Between a lamp's hub and the support of its deck stands a visible baluster, through which an M10 threaded pipe runs. From the hub's top face, 13 mm across, as datum, the support's underside, 18 mm across, is to come at 39 mm. Tightening the support on the pipe squeezes the baluster with about 1,500 N, and its ends alone keep the column upright. The legs leave a circle of 64 mm free round it. The lamp stands in a dry room; 100 are wanted a year.

This is a strut in compression that also has to look like classic turned work. Brass C360 bar, turned with both ends faced square in relation to the bore, does both, and the outside is darkened.

A 10.5 mm bore slips over the M10 pipe with 0.25 mm all round. There is no thread inside, so the clamp force passes from face to face and the square ends set the column upright.

The ends match their neighbours, 13 mm below and 18 mm above. Between them the outline swells to a belly about 21 mm across, falls to a neck and opens into a collar of 21.6 mm. The neck is the slimmest place: rounded for the tool it is 12.9 mm across, which leaves 1.2 mm of wall. There 1,500 N on 44 mm² gives 34 MPa, low for this brass.

The part in FreeCAD (millimetres):

```python
"""Lower spindle."""

import math

import FreeCAD as App
import Part
from FreeCAD import Vector

PIPE_CLEAR = 10.5
LOWER_SPINDLE = [(6.5, 0), (11.5, 5.5, 9), (6, 29, 9), (8, 33.5, 1), (10.8, 34.5, 2), (10.8, 38, 2), (9, 39)]


def outline(rows, bore):
    """Half section between the bore and the rows, with rounded corners."""
    points = [Vector(row[0], 0, row[1]) for row in rows]
    first = Vector(bore / 2, 0, rows[0][1])
    last = Vector(bore / 2, 0, rows[-1][1])

    edges = [Part.LineSegment(first, points[0]).toShape()]
    start = points[0]
    for i in range(1, len(rows) - 1):
        corner, radius = points[i], rows[i][2]
        back = (points[i - 1] - corner).normalize()
        ahead = (points[i + 1] - corner).normalize()
        inward = (back + ahead).normalize()
        half = back.getAngle(ahead) / 2
        trim = radius / math.tan(half)

        arc_start = corner + back * trim
        arc_mid = corner + inward * (radius / math.sin(half) - radius)
        arc_end = corner + ahead * trim
        edges.append(Part.LineSegment(start, arc_start).toShape())
        edges.append(Part.Arc(arc_start, arc_mid, arc_end).toShape())
        start = arc_end

    edges.append(Part.LineSegment(start, points[-1]).toShape())
    edges.append(Part.LineSegment(points[-1], last).toShape())
    edges.append(Part.LineSegment(last, first).toShape())
    return Part.Face(Part.Wire(edges))


rows = LOWER_SPINDLE
d = PIPE_CLEAR

result = outline(rows, d).revolve(Vector(0, 0, 0), Vector(0, 0, 1), 360)
Part.show(result)
```
